We need the contact tip for a motor starter's control circuits. Two tips meet at each break: one on a fixed brass terminal, one on a moving brass bridge. A starter uses 36, which makes 720,000 a year.

Both brass strips are 0.8 mm thick and 3.6 mm wide where the tip sits. The bridge ends 1.25 mm beyond the tip's centre. With a make contact open, the facing surfaces of the two strips stand 5.6 mm apart, and 4 mm of that must remain as air between the tips.

A spring presses each bridge on its two fixed tips with 1 N, so 0.5 N a tip. The circuits are 24 V DC and feed magnet coils, with up to 5.4 A for 0.1 s. The tips must last 100,000 starts in a cabinet at −5 to 40 °C.

With only 0.5 N and 24 V, a tarnished brass surface could fail to conduct, so the tips are silver-nickel. The silver keeps the contact resistance low and the nickel resists wear and welding.

The tip is a plain disc, pressed from powder and sintered. At 720,000 a year a press makes it to size with almost no silver wasted. It is resistance welded to the brass.

The thickness follows from the gap: (5.6 − 4) / 2 = 0.8 mm. The diameter is 2.5 mm, which brings the disc flush with the end of the bridge and leaves 0.55 mm of brass on each side. Being round, it can be welded at any angle. The front edge has a 0.2 mm chamfer.

The current does not use the disc's whole face, as two tips touch only at small spots. At a hardness of about 1000 N/mm², 0.5 N makes 0.5 / 1000 = 0.0005 mm² of true contact, or one spot 0.025 mm across. With a resistivity of about 0.00002 Ω·mm, clean tips then have 0.00002 / 0.025 = 0.0008 Ω between them. At 5.4 A that is 4.3 mV, far below the 90 mV or so at which silver softens.

The part in build123d (millimetres):

```python
"""Control tip."""

from build123d import *

DRAFT = 0.5
AUX_TIP_D = 2.5
AUX_TIP_T = 0.8


def drafted(sketch, start, end, mode, angle, plane):
    """Extrudes a sketch that has its full size at start, and narrows towards end."""
    neutral = plane.offset(start)
    with BuildPart() as body:
        extrude(neutral * sketch, end - start, dir=plane.z_dir)
        if angle:
            sides = [face for face in body.faces() if abs(face.normal_at().dot(plane.z_dir)) < 0.5]
            draft(sides, neutral, angle if end > start else -angle)
    add(body.part, mode=mode)


def post(x, y, d, start, end, mode=Mode.ADD, angle=DRAFT, plane=Plane.XY):
    with BuildSketch() as shape:
        with Locations((x, y)):
            Circle(d / 2)
    drafted(shape.sketch, start, end, mode, angle, plane)


d = AUX_TIP_D
t = AUX_TIP_T

with BuildPart() as tip:
    post(0, 0, d, 0, t, angle=0)
    chamfer(tip.edges().sort_by(Axis.Z)[-1], t / 4)

result = tip.part
```
